A small drone is switched on by a finger on its roof, through a button that passes the push to a tactile switch below and must not be pressed by chance in a bag. Measured from the flat seat under the roof's 8.7 mm round hole, the outer skin is 1.4 mm up, the switch's plunger ends 0.55 mm down, its 4.2 x 2.8 mm housing 1.05 mm down and the circuit board 2.45 mm down; the room beneath the seat is 13 mm across. The switch takes 4 N, moves 0.25 mm and returns by its own dome, and 60,000 buttons a year are needed that can neither fall out nor rattle far.

The button has to stay below the skin, stay captive and reach the switch without touching its housing. I mould it in polycarbonate, which is tough enough for thin sections under a fingertip.

The head is 8.4 mm across, 0.15 mm clear all round, and its top lies 0.3 mm under the skin. A flange 10.4 mm across and 1 mm thick can't pass the 8.7 mm hole. It stands 0.2 mm below the seat when the button rests on the switch, so the switch is never preloaded.

At full stroke the flange's underside is lower than the top of the switch's housing. A recess at least 5.8 mm across therefore surrounds the housing, whose diagonal is 5.0 mm. The recess's flat roof presses the plunger.

The mould parts at the flange, and the gate sits on its hidden edge. The visible rim is rounded by 0.3 mm.

CAD program (CadQuery, mm):

```python
"""Power button. z points up from the middle of the head's top, which lies 1.1 mm above the roof's seat.
BUTTON_TOP, BUTTON_SEAT_Z and SWITCH_Z are heights in the whole drone."""

import cadquery as cq

BUTTON_D = 8.4
BUTTON_TOP = 56.7
BUTTON_SEAT_Z = 55.6
SWITCH_H = 1.9
BUTTON_GAP = 0.2
SWITCH_Z = 52.35
THIN_BOARD = 0.8

r = BUTTON_D / 2
flange = BUTTON_SEAT_Z - BUTTON_GAP - BUTTON_TOP
switch = SWITCH_Z + THIN_BOARD + SWITCH_H - BUTTON_TOP

button = (
    cq.Workplane("XZ")
    .polyline([
        (0, switch), (r - 1.3, switch), (r - 1.1, flange - 1), (r + 1, flange - 1),
        (r + 1, flange), (r, flange), (r, 0), (0, 0),
    ])
    .close()
    .revolve(360, (0, 0), (0, 1))
    .faces(">Z").edges().fillet(0.3)
)

result = button
```
